- Left wall of the insulated turret that shelters a firefighting robot's water cannon.
- Datum: y from the hull's rear wall, z from the ground, x from the middle (left negative).
- The turret's outline seen from the side has corners (y, z) at 452, 662; 452, 728; 573, 983; 786, 1140; 1030, 1140; and 1176, 662.
- Outer face: x −434 up to z 983, then leaning in to x −422 at z 1140.
- Rear-and-roof sheet and front plate, 2 mm thick, end at this wall's inner face: x −432 up to z 983, then leaning in to x −420 at z 1140.
- A 5 mm foot plate meets the inside from z 662 to 667 and y 530 to 1160. It lies on the deck, and four M8 screws at x −362 hold it down to the hull. It takes 1500 N each from a lid actuator, 76 mm in from this wall's inner face, and a door actuator.
- Outside, a hollow side pod meets the wall from z 662 to 824.
- 40 mm of insulation is cemented inside.
- Heat to 1000 °C, rain and spray.
- 60 a year.

Actuator forces of 1500 N are small for a wall 724 mm long. Spread over 600 mm of 2 mm sheet, both together make only 2.5 MPa. That counts on the foot plate's screws. The lid actuator pushes 76 mm in from the wall, and 1500 N there would bend the sheet with 114 N·m, or 285 MPa; 304 yields at about 205 MPa even when cold. The deck and the screws, 6 mm from the actuator's line, take that load instead. So the wall can be as thin as its neighbours, and equal thickness makes the corner welds easy. It is 2 mm stainless 304.

Lower wall and upper lean are one piece with a single bend of 4.4° at z 983. Two pieces would need a weld across the whole side, which would warp thin sheet and could leak. The inside radius is 3 mm.

The laser cuts the full outline in the flat, so rear slopes, roof line and raked front need no trimming after the bend. The wall covers the edges of the rear sheet and the front plate, and those corners are welded from outside. There are no holes: nothing is screwed through the insulation here.

The part in build123d (millimetres):

```python
"""Left turret side."""

from math import atan2, cos, degrees, radians, sin
from build123d import *

def polar(start, length, angle):
    return start[0] + length * cos(radians(angle)), start[1] + length * sin(radians(angle))


def heading(a, b):
    return degrees(atan2(b[1] - a[1], b[0] - a[0]))


def inset(line, depth):
    """The line that runs at this depth to the right of the given one."""
    ways = [heading(a, b) for a, b in zip(line, line[1:])]
    out = []
    for point, before, after in zip(line, [ways[0], *ways], [*ways, ways[-1]]):
        half = ((after - before + 180) % 360 - 180) / 2
        out.append(polar(point, depth / cos(radians(half)), before + half - 90))
    return out


def outline(points, radius=0):
    """A face with these corners."""
    area = sum(a[0] * b[1] - b[0] * a[1] for a, b in zip(points, [*points[1:], points[0]]))
    with BuildSketch(mode=Mode.PRIVATE) as sketch:
        Polygon(*(points if area > 0 else points[::-1]), align=None)
        if radius:
            fillet(sketch.vertices(), radius)
    return sketch.sketch


def folded(line, thickness):
    """Section of a folded sheet: metal to the right of the line, inside radius 1.5 thicknesses."""
    inner, ways = 1.5 * thickness, [heading(a, b) for a, b in zip(line, line[1:])]
    back = inset(line, thickness)
    with BuildSketch(mode=Mode.PRIVATE) as sketch:
        add(outline([*line, *back[::-1]]))
        for k in range(1, len(line) - 1):
            right = (ways[k] - ways[k - 1]) % 360 > 180
            for corner, radius in ((line[k], inner + thickness * right), (back[k], inner + thickness * (not right))):
                fillet(sketch.vertices().sort_by_distance((*corner, 0))[0], radius)
    return sketch.sketch


def facing_back(y):
    """The plane at y for sketches in (x, z); its normal points to the rear."""
    return Plane.XZ.offset(-y)


DECK_Z = 662
SKIN = 2
DECK_X = 550
TURRET_X, ROOF_X, CREASE_Z, ROOF_Z = 434, 422, 983, 1140
BACK_LINE = [(452, DECK_Z), (452, 728), (573, CREASE_Z), (786, ROOF_Z), (1030, ROOF_Z)]
FRONT_FOOT = (1176, DECK_Z)
WALL_LINE = [(ROOF_X, ROOF_Z), (TURRET_X, CREASE_Z), (TURRET_X, DECK_Z)]
side = -1

with BuildPart() as wall:
    with BuildSketch(facing_back(FRONT_FOOT[0])):
        add(folded([(side * x, z) for x, z in WALL_LINE][::side], SKIN))
    extrude(amount=FRONT_FOOT[0])
    with BuildSketch(Plane.YZ):
        add(outline([*BACK_LINE, FRONT_FOOT]))
    extrude(amount=DECK_X, both=True, mode=Mode.INTERSECT)

result = wall.part
```
